This is the top cover of the robot's base. Datum: base centre, y rearward. Its edge continues a skirt of 380 × 430 mm with 95 mm corners. It rests on M4-threaded spacers at (±147, ±181) and on two more at (±35, 185). An atomizer case, 250 × 256 with 38 mm corners, centred on (0, −47), lifts up through it. Two screen posts, 20 × 30, pass at (±144, −128); the piece is lowered over them, and they lean inward to x = ±137 at their tops. A bundle of leads drops through at (0, 115), where spills should also run down into a tray. The emergency stop stands at (0, 185): 22 mm thread, 16 long, with a nut 27 across flats and 4 thick. People strike it with 150 N. A formed shroud is bonded on top. Quantity: 120 a year.

A flat cover with large openings has to be stiff in itself, so I rout it from 12 mm ABS sheet and paint it. ABS also cements well to the shroud. No mould is needed at 120 a year. The top edge gets a 5 mm radius.

The main opening leaves 1.5 mm round the atomizer case. The post openings, 39 × 38 mm, run inward into it, because the leaning posts need that room while the deck is lowered. A 40 × 12 mm slot takes the leads and drains spills.

With 12 mm of sheet and a 4 mm nut, the stop button's thread would be used up exactly. A 36 mm pocket from below thins the deck to 6 mm there and hides the nut. The blow passes through those 6 mm into the full thickness around them and the spacers 35 mm to each side. The four corner screws sit in counterbores 5 mm deep.

The part in FreeCAD (millimetres):

```python
"""Deck."""

import FreeCAD as App
import Part
from FreeCAD import Vector
import math

CLEAR = {3: 3.4, 4: 4.5, 5: 5.5, 6: 6.6}


def four(x, y):
    return [(x, y), (-x, y), (-x, -y), (x, -y)]


def pair(x, y):
    return [(x, y), (-x, y)]


WIDTH = 380
LENGTH = 430
CORNER = 95
DECK_T = 12
DECK_EDGE = 5
DECK_SCREWS = four(147, 181)
DECK_BORE, DECK_BORE_DEPTH = 7.5, 5
STOP_AT = (0, 185)
STOP_HOLE = 22.3
STOP_PANEL = 6
STOP_POCKET = 36
DECK_SLOT = (40, 12)
DECK_SLOT_Y = 115
POST_Y = -128
CORE = (20, 30)
MAST_Y = -47
CASE = (250, 256)
CASE_R = 38
CASE_GAP = 1.5


def rounded_rectangle(width, length, radius):
    """A face centred on the origin, with rounded corners."""
    x, y = width / 2, length / 2
    a, b = x - radius, y - radius
    d = radius * math.sqrt(0.5)
    return Part.Face(Part.Wire([
        Part.LineSegment(Vector(-a, -y, 0), Vector(a, -y, 0)).toShape(),
        Part.Arc(Vector(a, -y, 0), Vector(a + d, -b - d, 0), Vector(x, -b, 0)).toShape(),
        Part.LineSegment(Vector(x, -b, 0), Vector(x, b, 0)).toShape(),
        Part.Arc(Vector(x, b, 0), Vector(a + d, b + d, 0), Vector(a, y, 0)).toShape(),
        Part.LineSegment(Vector(a, y, 0), Vector(-a, y, 0)).toShape(),
        Part.Arc(Vector(-a, y, 0), Vector(-a - d, b + d, 0), Vector(-x, b, 0)).toShape(),
        Part.LineSegment(Vector(-x, b, 0), Vector(-x, -b, 0)).toShape(),
        Part.Arc(Vector(-x, -b, 0), Vector(-a - d, -b - d, 0), Vector(-a, -y, 0)).toShape(),
    ]))


def slot(width, height):
    """A face centred on the origin, with round ends along x."""
    r = height / 2
    a = width / 2 - r
    return Part.Face(Part.Wire([
        Part.LineSegment(Vector(-a, -r, 0), Vector(a, -r, 0)).toShape(),
        Part.Arc(Vector(a, -r, 0), Vector(a + r, 0, 0), Vector(a, r, 0)).toShape(),
        Part.LineSegment(Vector(a, r, 0), Vector(-a, r, 0)).toShape(),
        Part.Arc(Vector(-a, r, 0), Vector(-a - r, 0, 0), Vector(-a, -r, 0)).toShape(),
    ]))


def footprint():
    """The base's outline."""
    return rounded_rectangle(WIDTH, LENGTH, CORNER)


def case_plan(grow=0.0):
    """The atomizer case's outline, grown by a gap all round."""
    return rounded_rectangle(CASE[0] + 2 * grow, CASE[1] + 2 * grow, CASE_R + grow)


up = Vector(0, 0, DECK_T)

deck = footprint().extrude(up)
deck = deck.makeFillet(DECK_EDGE, [e for e in deck.Edges if e.CenterOfMass.z > DECK_T - 0.01])

openings = [
    case_plan(CASE_GAP).translated(Vector(0, MAST_Y, 0)),
    slot(*DECK_SLOT).translated(Vector(0, DECK_SLOT_Y, 0)),
]
for x, y in pair(136, POST_Y):
    openings.append(rounded_rectangle(39, CORE[1] + 8, 5).translated(Vector(x, y, 0)))
for opening in openings:
    deck = deck.cut(opening.extrude(up))

for x, y in DECK_SCREWS:
    deck = deck.cut(Part.makeCylinder(CLEAR[4] / 2, DECK_T, Vector(x, y, 0)))
    deck = deck.cut(Part.makeCylinder(DECK_BORE / 2, DECK_BORE_DEPTH, Vector(x, y, DECK_T - DECK_BORE_DEPTH)))

deck = deck.cut(Part.makeCylinder(STOP_HOLE / 2, DECK_T, Vector(*STOP_AT, 0)))
deck = deck.cut(Part.makeCylinder(STOP_POCKET / 2, DECK_T - STOP_PANEL, Vector(*STOP_AT, 0)))

result = deck.removeSplitter()
Part.show(result)
```
